Please design the bar that keeps a spraying drone's two landing skids from spreading. There are two per aircraft, so 60,000 a year.

Take the middle of the bar as datum. The legs are 28 mm tubes whose axes cross the bar's line 200.8 mm to either side. A two-part clamp on each leg grips the bar in a 20.2 mm bore. One M4 bolt of each clamp passes squarely through the bar, 34 mm inboard of the leg's axis. The two bolts are parallel.

In the worst landing one foot carries 883 N, 51 mm outside the top of its leg. The bar sits 228 mm below that top. It will be kicked, splashed with pesticide and used as a handle.

The pull is small: 883 N × 51 / 228 = 198 N. A straight piece of stock tube is enough, with no ends to form.

- 6063-T6 tube, 20 mm outside to suit the clamps, with a 1.5 mm wall. Across the bolt holes 74 mm² is left, so the pull makes under 3 MPa. The bolt presses on the two walls with 198 / (2 × 4 × 1.5) = 17 MPa. What strength remains is for kicks and lifting.
- It is sawn to 368 mm. Each end stops at least 1.5 mm short of the leaning leg, so small length errors don't push the skids apart.
- The 4.5 mm holes are 166.8 mm from the middle, which leaves 17 mm of tube beyond each. Both are drilled in one jig, which keeps them parallel.
- Powder coat protects it from the spray.

The part in FreeCAD (millimetres):

```python
"""Cross bar."""

from math import radians, sin

import FreeCAD as App
import Part
from FreeCAD import Vector

SIDES = (-1, 1)  # left, right; x runs along the bar, toward the aircraft's right
CLEAR = {2.9: 3.2, 3: 3.4, 3.5: 3.9, 4: 4.5, 5: 5.5}
SKID_Y = 224
SKID_LEAN = 7
BAR_D, BAR_WALL, BAR_UP, BAR_BOLT = 20, 1.5, 190, 34
BAR_SPAN = SKID_Y - BAR_UP * sin(radians(SKID_LEAN))
BAR_HALF = round(BAR_SPAN - 17)


def rod(d):
    return Part.makeCylinder(d / 2, 2 * BAR_HALF, Vector(-BAR_HALF, 0, 0), Vector(1, 0, 0))


bar = rod(BAR_D).cut(rod(BAR_D - 2 * BAR_WALL))
bar.rotate(Vector(0, 0, 0), Vector(1, 0, 0), 90)  # keeps the seam of the tube clear of the holes

for side in SIDES:
    place = Vector(side * (BAR_SPAN - BAR_BOLT), 0, -BAR_D)
    bar = bar.cut(Part.makeCylinder(CLEAR[4] / 2, 2 * BAR_D, place))

result = bar
Part.show(result)
```
